The tray carries a drone's video transmitter under its propeller guard, and the 120 g craft lands on it. Datum: the guard's underside, at the motor pattern's centre; y aft, mm.
- Transmitter: 33.5 square, 13 high, 15.6 g, 9 W of heat, top 2 above the datum. It has M2 threads in its base, 18.0 from the centre along x and y, so it sits turned 45 degrees.
- Its front left side face (towards +x and -y) has a USB-C port 4.4 above the base, for plugs up to 12.35 x 6.5, with a card slot and button within 11 to either side.
- Guard: M2 threads facing down at (±28.4, 0), (0, 27.2) and (0, -28.4). The two side ones have spigots 3.4 across, 0.8 long.
- Propellers 41 across at (±33.0, ±26.7), hubs reaching 0.5 below the datum; keep out of their wash and hold them 10 or more off the floor.
- Bumps load the transmitter with 8 N.
- 5,000 a year.

Landings and a warm transmitter call for a tough plastic that bears heat: PA6, moulded, with one slide for the port.

The box leaves 0.2 mm of play round the transmitter, with a floor and walls of 1.2 mm. Turned with the transmitter, it stays outside the propeller discs. A 19 mm square opening in the floor lets air reach the base.

Under each transmitter screw a tapered foot, about 7 mm across at the sole, reaches the floor. The feet hold the hubs 14.5 mm up. The screw heads sink 2.2 mm into them, so they stay 0.9 mm off the ground.

Four ears, 2 mm thick, reach out to the guard's screws. The two side ears have 3.5 mm recesses for the spigots, which take side loads off the screws.

The port window is 14 x 7.4 mm for the plug, joined to a slot 25 x 5 for card and button. It flares outward by 10 degrees, which guides the plug and frees the slide.

The part in FreeCAD (millimetres):

```python
"""Transmitter tray. Square to its own axes; it is fitted turned 45 degrees, anticlockwise seen from above.
z = 0 is at the soles of the feet, 15 below the guard's underside."""

import math
import FreeCAD as App
import Part
from FreeCAD import Vector

SIDES = (1, -1)
DRAFT = 1


def lean(height, degrees=DRAFT):
    return height * math.tan(math.radians(degrees))


STACK_PITCH = 25.5  # standard whoop pattern, M2, turned 45 degrees
STACK_HOLES = [(a * STACK_PITCH / 2, b * STACK_PITCH / 2) for a in SIDES for b in SIDES]
PILLAR_X, TAIL_Y = 28.4, 27.2
PILLARS = [(PILLAR_X, 0), (-PILLAR_X, 0), (0, TAIL_Y)]
TRAY_EARS = [*PILLARS, (0, -PILLAR_X)]
M2_CLEAR = 2.4
SPIGOT_D = 3.4
SPIGOT_H = 0.8
SPIGOT_PLAY = 0.1
RECESS_D = SPIGOT_D + SPIGOT_PLAY
GUARD_Z = 15
VTX_W = 33.5
VTX_Z = 4
TRAY_WALL, TRAY_PLAY, TRAY_EAR_T, TRAY_EAR_D, FOOT_D, FOOT_SOLE, FOOT_BORE, FOOT_SINK = 1.2, 0.2, 2, 5.6, 10.4, 8.2, 4.4, 2.2
TRAY_Z = VTX_Z - TRAY_WALL
TRAY_VENT, PORT_L, PORT_H, PORT_Z = 19, 25, 5, 8.4
USB_PORT_L, USB_PORT_H, PORT_FLARE = 14, 7.4, 10  # passes the largest USB Type-C overmould, 12.35 x 6.5


def rounded_rectangle(length, height, radius, z=0):
    a, b = length / 2 - radius, height / 2 - radius
    corners = [(a, b, 0), (-a, b, 90), (-a, -b, 180), (a, -b, 270)]
    arcs = [Part.makeCircle(radius, Vector(x, y, z), Vector(0, 0, 1), t, t + 90) for x, y, t in corners]
    edges = []
    for i, arc in enumerate(arcs):
        following = arcs[(i + 1) % 4]
        edges += [arc, Part.makeLine(arc.Vertexes[-1].Point, following.Vertexes[0].Point)]
    return Part.Wire(edges)


def flared_block(length, height, radius, amount, degrees=DRAFT):
    """A rounded block from z = 0 upward, growing on all sides."""
    d = lean(amount, degrees)
    start = rounded_rectangle(length, height, radius)
    end = rounded_rectangle(length + 2 * d, height + 2 * d, radius + d, amount)
    return Part.makeLoft([start, end], True, True)


def slot(start, end, diameter):
    along = (end - start).normalize() * (diameter / 2)
    across = Vector(-along.y, along.x, 0)
    edges = [
        Part.LineSegment(start - across, end - across).toShape(),
        Part.Arc(end - across, end + along, end + across).toShape(),
        Part.LineSegment(end + across, start + across).toShape(),
        Part.Arc(start + across, start - along, start - across).toShape(),
    ]
    return Part.Face(Part.Wire(edges))


def tray_foot(x, y):
    """A conical foot, its seam toward the middle of the tray."""
    foot = Part.makeCone(FOOT_SOLE / 2, FOOT_D / 2, TRAY_Z + 0.9, Vector(x, y, 0))
    foot.rotate(Vector(x, y, 0), Vector(0, 0, 1), math.degrees(math.atan2(-y, -x)))
    return foot


def tray_room():
    side = VTX_W + 2 * TRAY_PLAY
    room = flared_block(side, side, (VTX_W - STACK_PITCH) / 2 + TRAY_PLAY, GUARD_Z - VTX_Z)
    return room.translated(Vector(0, 0, VTX_Z))


def tray_port(reach=3):
    """The window for USB socket and memory card, on the front left face. It flares outward."""
    place = App.Placement(Vector(0, -VTX_W / 2, PORT_Z), App.Rotation(Vector(1, 0, 0), 90))
    windows = []
    for length, height in ((PORT_L, PORT_H), (USB_PORT_L, USB_PORT_H)):
        window = flared_block(length, height, 1, reach, PORT_FLARE)
        windows.append(window.transformed(place.toMatrix()))
    return windows[0].fuse(windows[1]).removeSplitter()


ears = [((x + y) / math.sqrt(2), (y - x) / math.sqrt(2)) for x, y in TRAY_EARS]
width = VTX_W + 2 * (TRAY_PLAY + TRAY_WALL)

tray = flared_block(width, width, (width - STACK_PITCH) / 2, GUARD_Z - TRAY_Z)
tray.translate(Vector(0, 0, TRAY_Z))
tray = tray.makeFillet(0.8, [e for e in tray.Edges if e.CenterOfMass.z < TRAY_Z + 0.01])

lugs = []
for x, y in ears:
    profile = slot(Vector(0.74 * x, 0.74 * y, GUARD_Z), Vector(x, y, GUARD_Z), TRAY_EAR_D)
    lugs.append(profile.extrude(Vector(0, 0, -TRAY_EAR_T)))
tray = tray.multiFuse(lugs).removeSplitter()

tray = tray.multiFuse([tray_foot(x, y) for x, y in STACK_HOLES]).removeSplitter()
tray = tray.makeFillet(0.8, [e for e in tray.Edges if e.CenterOfMass.z < 0.01])

tray = tray.cut(tray_room())
tray = tray.cut(tray_port())

# cooling air for the transmitter
vent = Part.Face(rounded_rectangle(TRAY_VENT, TRAY_VENT, 3)).extrude(Vector(0, 0, VTX_Z))
tray = tray.cut(vent)

for x, y in STACK_HOLES:
    tray = tray.cut(Part.makeCylinder(FOOT_BORE / 2, FOOT_SINK, Vector(x, y, 0)))
for x, y in [*STACK_HOLES, *ears]:
    tray = tray.cut(Part.makeCylinder(M2_CLEAR / 2, GUARD_Z + 2, Vector(x, y, -1)))
for x, y in ears[:2]:
    recess = Part.makeCone(RECESS_D / 2, RECESS_D / 2 + lean(SPIGOT_H), SPIGOT_H, Vector(x, y, GUARD_Z - SPIGOT_H))
    tray = tray.cut(recess)

result = tray.removeSplitter()
Part.show(result)
```
